Lower half of the case of a 7.3 kg mains-powered bench shaker. Datum: motor axis x = y = 0, bench z = 0, rear +y.
- Chassis: flat underside at z 9; M4 threads at (±78, −121), (±78, 67), (0, −60), (0, 20); air window 94 × 42 mm centred on (0, −99).
- Feet: adhesive rings, 28 mm across, 10 mm bore, 3 mm thick, under the first four threads; 18 ± 12 N each.
- Upper case: bosses for 3.5 mm tapping screws end at z 117 at (±83, −56), (±83, 44). The joint is level at z 126.5 behind y −56 and sweeps down to z 69.5 at y −139.
- Rear: inlet 27 × 31 mm at x −62, z 38; switch 13 × 19 mm at x −62, z 80; barbs 3 mm behind their bezels. 60 mm fan at x 0, z 93, moving 6 L/s. Power supply behind x 15, z 33 needs air.
- Drain hose, 6 mm bore, at (−83, −28), emptying below.
- Footprint within 220 × 270 mm; wiped with ethanol; 2,000 a year.

The part needs many bosses and openings, must resist flame near mains, and is made 2,000 times a year, so I mould it in PC-ABS V0 with 3 mm walls and 1° of draft. That wall also suits the barbs of inlet and switch.

The floor's underside lies at z 6, recessed 3 mm above the rim, so air can reach 14 slots of 38 × 3.5 mm under the chassis window. They give about 1,800 mm². The fan blows out through nine slots within a 61 mm circle, and 15 short ones feed the supply. One side core forms everything in the rear wall.

At each foot a boss comes down to z 3. The screw head sits inside it, above the foot's bore, and clamps the floor to the chassis. The four towers are 15 mm across at the floor and cored from below to 3 mm under their tops, which avoids thick sections and lets the case screws in. A 6.8 mm spout stands 10 mm above the floor for the hose, and its bore runs on through to the underside.

The part in build123d (millimetres):

```python
"""Lower shell."""

from math import radians, tan
from build123d import *

CUT = Mode.SUBTRACT


def pairs(x, *ys):
    return [(i * x, y) for y in ys for i in (-1, 1)]


WIDTH, FRONT, REAR, FRONT_R, REAR_R = 200, -147, 88, 27, 22
DRAFT, TAPER = 1, 0.8
WALL = 3
BASE_Z = 6
SEAM_Z = 126.5
DECK_Z = 132
SEAM = [(-150, 62.5), (-139, 69.5), (-121, 78.5), (-106, 86), (-91, 94), (-78, 102.5), (-67, 112.5), (-56, SEAM_Z)]
TOWERS, TOWER_Z = pairs(83, -56, 44), 117
FEET, FOOT_D, FOOT_BORE, FOOT_T = pairs(78, -121, 67), 28, 10, 3  # thin and wide, so that the case's sway lies above 2300 rpm
SHELL_SCREWS, GATE_AT = FEET + [(0, -60), (0, 20)], (0, -30)
DRAIN_AT, SPOUT_D, SPOUT_BORE, SPOUT_L = (-83, -28), 6.8, 4.4, 10  # spouts for a hose of 6 mm bore
VENT_Y, INLET_AT, ROCKER_AT = -99, (-62, 38), (-62, 80)
INLET, ROCKER = (27, 31), (13, 19)  # cut-outs for a fused IEC 60320 C14 inlet and a rocker switch
PAD_H = 10
SUPPLY_AT = (15, 53)
FAN_Z = 93
CHASSIS_Z = BASE_Z + WALL
PAD_Z = CHASSIS_Z + PAD_H
BACK = Location((0, REAR, SEAM_Z), (-90 - DRAFT, 0, 0))


def pegs(places, d, z0, z1, draft=0, mode=Mode.ADD, on=Location(), d1=None):
    """Round pegs from z0 to z1, which narrow by the draft, or to d1."""
    d1 = d - 2 * abs(z1 - z0) * tan(radians(draft)) if d1 is None else d1
    axis = Plane((0, 0, z0), z_dir=(0, 0, z1 - z0))
    peg = Solid.make_cylinder(d / 2, abs(z1 - z0), axis) if d1 == d else Solid.make_cone(d / 2, d1 / 2, abs(z1 - z0), axis)
    add([on * Pos(*p) * peg for p in places], mode=mode)


def holes(places, d, z0, z1, draft=0, on=Location(), d1=None):
    pegs(places, d, z0, z1, draft, CUT, on, d1)


def grown(size, by):
    return size[0] + 2 * by, size[1] + 2 * by


def rim(part, end):
    """The outer edges of the top (-1) or bottom (0) face."""
    return part.faces().sort_by(Axis.Z)[end].outer_wire().edges()


def on_back(x, z):
    return BACK * Pos(x, SEAM_Z - z)


def half_width(y):
    return WIDTH / 2 - (REAR - y) * tan(radians(TAPER))


def plan(z, inset=0, front=None, front_r=FRONT_R):
    """The case's outline at a height: it narrows toward the front and toward the bench."""
    inset += (SEAM_Z - z) * tan(radians(DRAFT))
    y0, y1 = FRONT + inset if front is None else front, REAR - inset
    x0, x1 = half_width(y0) - inset, half_width(y1) - inset
    with BuildSketch(Plane.XY.offset(z)) as outline:
        Polygon((-x0, y0), (x0, y0), (x1, y1), (-x1, y1), align=None)
        fillet(outline.vertices().group_by(Axis.Y)[0], front_r - inset * (front is None))
        fillet([v for v in outline.vertices() if v.Y > y1 - 1], REAR_R - inset)
    return outline.sketch.face()


def case(z0, z1, inset0=0, inset1=0):
    return Solid.make_loft([plan(z0, inset0).outer_wire(), plan(z1, inset1).outer_wire()], ruled=True)


def under_seam(lift=0):
    with BuildPart() as region:
        with BuildSketch(Plane.YZ):
            with BuildLine():
                Spline(*SEAM)
                Polyline(SEAM[-1], (200, SEAM_Z), (200, -60), (-250, -60), (-250, SEAM[0][1]), SEAM[0])
            make_face()
        extrude(amount=WIDTH, both=True)
    return Pos(0, 0, lift) * region.part


with BuildPart() as shell:
    add(case(FOOT_T, DECK_Z))
    fillet(rim(shell, 0), 1)
    add(case(FOOT_T, BASE_Z, WALL, WALL + 0.2), mode=CUT)  # the floor is recessed for the air inlet
    add(case(CHASSIS_Z, DECK_Z + 1, WALL, WALL), mode=CUT)
    add(under_seam(), mode=Mode.INTERSECT)
    pegs(TOWERS, 15, CHASSIS_Z, TOWER_Z, DRAFT)
    holes(TOWERS, 11.2, BASE_Z, TOWER_Z - WALL, DRAFT)
    holes(TOWERS, 4, TOWER_Z - WALL, TOWER_Z, DRAFT)
    pegs(FEET, FOOT_D + 1, BASE_Z, FOOT_T, 3)
    holes(FEET, FOOT_D - 4, CHASSIS_Z, BASE_Z, 3)
    pegs(FEET, FOOT_BORE + 5, BASE_Z, CHASSIS_Z, 3)
    holes(FEET, FOOT_BORE, FOOT_T, BASE_Z, 3)
    holes(SHELL_SCREWS, 4.6, BASE_Z, CHASSIS_Z, DRAFT)
    pegs([GATE_AT], 5, BASE_Z, FOOT_T, 3)  # the sprue is clipped off this pip
    pegs([DRAIN_AT], SPOUT_D, CHASSIS_Z, CHASSIS_Z + SPOUT_L, DRAFT)
    pegs([DRAIN_AT], SPOUT_D, BASE_Z, FOOT_T, DRAFT)
    holes([DRAIN_AT], SPOUT_BORE, FOOT_T, CHASSIS_Z + SPOUT_L, 0.5)
    with BuildSketch(Plane.XY.offset(BASE_Z)):  # air inlet
        with Locations((0, VENT_Y)), GridLocations(6.5, 0, 14, 1):
            SlotOverall(38, 3.5, rotation=90)
    extrude(amount=WALL, taper=DRAFT, mode=CUT)
    with BuildSketch(Plane(on_back(0, FAN_Z)).offset(1)):  # air outlet
        for x in (6.5 * i for i in range(-4, 5)):
            with Locations((x, 0)):
                SlotOverall(2 * (29**2 - x**2) ** 0.5, 4.5, rotation=90)
    with BuildSketch(Plane(on_back(SUPPLY_AT[0], PAD_Z + 14)).offset(1)):  # air inlet at the supply
        with GridLocations(6.5, 0, 15, 1):
            SlotOverall(24, 3, rotation=90)
    for at, size in (INLET_AT, INLET), (ROCKER_AT, ROCKER):
        with BuildSketch(Plane(on_back(*at)).offset(1)):
            Rectangle(*grown(size, 0.25))
    extrude(amount=-WALL - 2, taper=2 * DRAFT, mode=CUT)

result = shell.part
```
